If someone leans on an open drawer, a parts trolley tips forward over its front wheels. Two of these, 320 mm apart, must catch it.

Distances are ahead of the front axle; heights are from the floor.
- The trolley's floor is steel sheet, underside at 128 mm, front edge at 57 mm. Cross tubes stiffen it from above at 0 and at 690 mm behind.
- Docked, the trolley's front goes over and under a cabinet beam that fills 63 to 123 mm ahead, 100 to 160 mm high. The trolley may stand 4 mm higher or lower than the cabinet.
- A sheet wall closes the cabinet 123 mm ahead, down to 20 mm.
- Rolling over a workshop floor, nothing may drag.
- Worst load: 1.6 kN upward on each, at its front end.
- 200 a year.

The further forward the support, the more it helps, but the cabinet's wall ends the room at 123 mm. The toe's tip stands at 119 mm. It hangs 4 mm above the floor, so it clears while rolling and touches after about 2° of tipping.

A plate on edge is the stiffest use of little steel. I cut it from 4 mm S235 by laser, fold one flange and weld it under the trolley's floor. It runs back beneath both cross tubes and tapers from 62 mm deep at the front axle to 14 mm at its rear end.

In front, its top edge drops to 95 mm. That leaves 5 mm under the beam, or 1 mm when the trolley stands 4 mm high.

At the front axle the load makes 1,600 x 119 = 190 N m. The plate alone bears it at 190,000 / (4 x 62² / 6) = 74 MPa. Further back the plate tapers faster than the moment falls, and the stress reaches about 100 MPa if the floor gives no help. A folded sole, 34 x 26 mm, keeps the edge from cutting into the floor.

The model, in CadQuery:

```python
"""Outrigger. X runs to the rear, with the front axle at x = -355; Y is the height above the floor."""

import cadquery as cq

DEPTH = 960
HALF_D = DEPTH / 2
POST = 60
FLOAT = 4  # the trolley stands on the floor, and may dock so much higher or lower
SILL_Z = 130

TROLLEY_FLOOR = 128
FLOOR_FRONT = -412
UNDER_SILL = SILL_Z - (POST / 2 + FLOAT + 1)
CASTOR_Y = (-355, 335)
BOLSTER_WIDE = 40  # carries the walls' load to the castors
RUNNER_T = 4
RUNNER_TOE = (6 - HALF_D, 40 - HALF_D)
RUNNER_GAP = 4
SOLE = 26


def make_runner():
    """A beam on edge under both bolsters; its sole is folded over."""
    (tip, heel), (front, rear) = RUNNER_TOE, CASTOR_Y
    end = rear + BOLSTER_WIDE / 2
    middle = (tip + heel) / 2
    beam = (
        cq.Workplane("XY")
        .polyline([(tip, RUNNER_GAP), (heel, RUNNER_GAP), (heel, 24), (front, TROLLEY_FLOOR - 62), (end, TROLLEY_FLOOR - 14), (end, TROLLEY_FLOOR),
                   (FLOOR_FRONT + 6, TROLLEY_FLOOR), (FLOOR_FRONT, UNDER_SILL), (tip + 20, UNDER_SILL), (tip, UNDER_SILL - 20)])
        .close()
        .extrude(RUNNER_T)
    )
    sole = cq.Workplane("XY", origin=(tip, RUNNER_GAP, 0)).box(heel - tip, RUNNER_T, SOLE, centered=False)
    return (
        beam.union(sole)
        # the bend, inside and outside
        .edges(cq.selectors.NearestToPointSelector((middle, RUNNER_GAP + RUNNER_T, RUNNER_T)))
        .fillet(RUNNER_T)
        .edges(cq.selectors.NearestToPointSelector((middle, RUNNER_GAP, 0)))
        .fillet(2 * RUNNER_T)
    )


result = make_runner()
```
